An oil tank's filler neck needs a closure that is opened by hand about once a month, often with oily fingers. Datum: the flat top of the neck.
- Neck: external thread M48 x 1.5, reaching 7 mm down from the top. The tank's cover lies 10 mm below the top.
- Gasket: flat rubber ring, 47 mm outside, 31 mm inside, 1.5 mm thick, lying on the neck's top. It is to be squeezed to 1.3 mm.
- Air reaches the tank through a flute down the neck's thread, which is open at the cover, and then through a notch across the neck's rim, 2 mm wide and 2 mm deep, which passes under the gasket. The closure must not block it.
- Coolant and chips fall from above; 5 to 40 °C, mineral oil.
- No tool for opening or closing.
- 10,000 a year.

Air has to come in from below while drips are kept out above. The crown is therefore closed, and the skirt ends 1 mm short of the cover, which leaves the flute open.

PP stands up to oil and is injection moulded with its thread on an unscrewing core. The first 3 mm inside the skirt are plain and slightly wider, to guide the cap onto the neck. The thread then runs up to a flat ring between 40 and 48 mm diameter, which presses the gasket onto the neck.

Outside, the skirt is 53 mm across, with 32 upright ribs 2.2 mm wide for oily fingers. The crown is a shallow dome, hollow beneath, with a 2.2 mm wall at its centre. That is close to the skirt's thickness, but the wall between them is uneven: 3.2 mm at the flat ring's inner edge, which cools last and may sink, and only 1.3 mm between the thread's upper end and the foot of the crown's step. Raising that foot by 0.6 mm, with the dome left as it is, makes the thin place 1.8 mm; this should be done before the mould is cut. Overall height is 16.5 mm.

The part in CadQuery (millimetres):

```python
"""Filler cap. Z points up from the skirt's lower end, which is 9 mm below the neck's top when the cap is closed."""

from math import atan2, cos, radians, sin, tan
import cadquery as cq

TAPER = 1
NECK_D = 48
NECK_H = 10
CAP_D, CAP_GAP, CAP_SKIRT_H, CAP_H, CAP_WALL, CAP_STEP = 53, 1, 11.3, 16.5, 2.2, 1.5
CAP_RIBS, CAP_RIB_D, CAP_RIB_H = 32, 2.2, 9
CAP_SEAT_D, CAP_LEAD = 40, 3
CAP_GASKET_SET = 1.3


def slope(angle):
    return tan(radians(angle))


CAP_SEAT = NECK_H - CAP_GAP + CAP_GASKET_SET


def dome_middle(crown, edge):
    """The middle of the arc that leaves the crown level and ends at the edge."""
    x, drop = edge[0] - crown[0], crown[1] - edge[1]
    radius = (x**2 + drop**2) / (2 * drop)
    half = atan2(drop, x)
    return crown[0] + radius * sin(half), crown[1] - radius * (1 - cos(half))


def cap_room():
    """The hollow of the filler cap."""
    r, crown, edge = NECK_D / 2, (0, CAP_H - CAP_WALL), (CAP_SEAT_D / 2 - 0.3, CAP_SEAT + 1.4)
    return (
        cq.Workplane("XZ")
        .moveTo(0, 0)
        .lineTo(r + 0.5, 0)
        .lineTo(r + 0.2, CAP_LEAD)
        .lineTo(r, CAP_LEAD)
        .lineTo(r, CAP_SEAT)
        .lineTo(CAP_SEAT_D / 2, CAP_SEAT)
        .lineTo(*edge)
        .threePointArc(dome_middle(crown, edge), crown)
        .close()
        .revolve(360, (0, 0, 0), (0, 1, 0))
    )


shoulder = CAP_D / 2 - CAP_SKIRT_H * slope(TAPER)
dome_edge = (shoulder - CAP_STEP - 0.2, CAP_SKIRT_H + 0.8)
cap = (
    cq.Workplane("XZ")
    .moveTo(0, 0)
    .lineTo(CAP_D / 2, 0)
    .lineTo(shoulder, CAP_SKIRT_H)
    .lineTo(shoulder - CAP_STEP, CAP_SKIRT_H)
    .lineTo(*dome_edge)
    .threePointArc(dome_middle((0, CAP_H), dome_edge), (0, CAP_H))
    .close()
    .revolve(360, (0, 0, 0), (0, 1, 0))
    .edges("%CIRCLE")
    .filter(lambda e: abs(e.radius() - shoulder) < 0.01)
    .fillet(1)
)

rib_section = (
    cq.Sketch()
    .polygon([(0, 0), (CAP_RIB_D / 2, 0), (CAP_RIB_D / 2 - 0.2, CAP_RIB_H), (0, CAP_RIB_H), (0, 0)])
    .vertices(">XY")
    .fillet(0.8)
)
rib = cq.Workplane("XZ").placeSketch(rib_section).revolve(360, (0, 0, 0), (0, 1, 0))
ribs = (
    cq.Workplane("XY")
    .polarArray(CAP_D / 2 - 0.2, 0, 360, CAP_RIBS)
    .eachpoint(lambda loc: rib.val().moved(loc))
)

result = cap.union(ribs).cut(cap_room())
```
